Two columns carry the overhead truss of a film-banding portal; 50 are needed a year. Each stands in a sleeve 149 mm square inside, with steel shims 60 mm wide and 1 to 3 mm thick in the gaps at front and rear, and must be fixed to it through the front and rear walls at 400 and 600 mm above the column's lower end, where a fitter needs finger access from the inner side. A flange 600 mm high joins the inner face, centred at 1,965 mm. Cable bundles up to 60 mm across pass from the column into the truss at 1,735 and 2,195 mm, and to a mast behind it at 2,195 mm. An earth point inside, at 140 mm, must also be reachable. The load is 5 kN downward with 0.5 kN m fore and aft, in a dry hall.

The column has to be a post and a cable duct at once, so I make it a square tube, 145 x 145 x 4 mm in S235. That isn't a stock size: it is folded from 4 mm sheet as two channels, 110 and 35 mm deep, and welded along both seams. These run down the front and rear walls, beside the nuts and shims, and are ground flush outside. The tube leaves 2 mm to the sleeve on each side. Cut to 2,258 mm, it ends close to the flange's upper edge.

Pairs of 13.5 mm holes take M12 bolts at 400 and 600 mm. Level with each pair, an 86 mm window in the inner wall lets fingers hold the nuts. A milled slot of the same width reaches the earth point.

Leads enter the truss through 70 mm holes, which leave room for a grommet. Holes of 80 mm go through front and rear walls at both truss levels.

At a bolt row about 1,760 mm² of wall remains, so 5 kN gives 3 MPa. Bending adds about 5 MPa on the full section. Four bolts share the weight at 1.25 kN each, or 26 MPa on the 4 mm wall. The tube is painted after welding.

The part in CadQuery (millimetres):

```python
"""Column."""

import cadquery as cq

COLUMN = 145
COLUMN_WALL = 4
COLUMN_Z = (660, 2918)
WINDOW_D = 86
COLUMN_BOLTS, COLUMN_SLOT = (1060, 1260), (735, 865)
COLUMN_GROMMET = (70, 64)
TUBE_R = 8
LOWER_CHORD_Z = 2395
UPPER_CHORD_Z = 2855
CABLE_HOLE = 80
CLEARANCE = {3: 3.4, 4: 4.5, 5: 5.5, 6: 6.6, 8: 9, 10: 11, 12: 13.5, 14: 15.5, 16: 17.5, 20: 22}


def through_holes(d, heights):
    """Round holes along y, through both walls."""
    return cq.Workplane("XZ").pushPoints([(0, z - low) for z in heights]).circle(d / 2).extrude(COLUMN, both=True)


def wall_holes(d, heights):
    """Round holes along x, through the inner wall only."""
    return inner_face.pushPoints([(0, z - low) for z in heights]).circle(d / 2).extrude(COLUMN_WALL)


def rounded_bar(w, h, length, r):
    return cq.Workplane("XY").rect(w, h).extrude(length).edges("|Z").fillet(r)


low, inner = COLUMN_Z[0], -COLUMN / 2
length = COLUMN_Z[1] - low
bore = COLUMN - 2 * COLUMN_WALL
inner_face = cq.Workplane("YZ", origin=(inner, 0, 0))

slot = (
    inner_face.center(0, sum(COLUMN_SLOT) / 2 - low)
    .slot2D(COLUMN_SLOT[1] - COLUMN_SLOT[0] + WINDOW_D, WINDOW_D, 90)
    .extrude(COLUMN_WALL)
)

column = (
    rounded_bar(COLUMN, COLUMN, length, TUBE_R)
    .cut(rounded_bar(bore, bore, length, TUBE_R - COLUMN_WALL))
    .cut(through_holes(CABLE_HOLE, (LOWER_CHORD_Z, UPPER_CHORD_Z)))
    .cut(wall_holes(COLUMN_GROMMET[0], (LOWER_CHORD_Z, UPPER_CHORD_Z)))  # into the chords
    .cut(through_holes(CLEARANCE[12], COLUMN_BOLTS))
    .cut(wall_holes(WINDOW_D, COLUMN_BOLTS))
    .cut(slot)
)

result = column
```
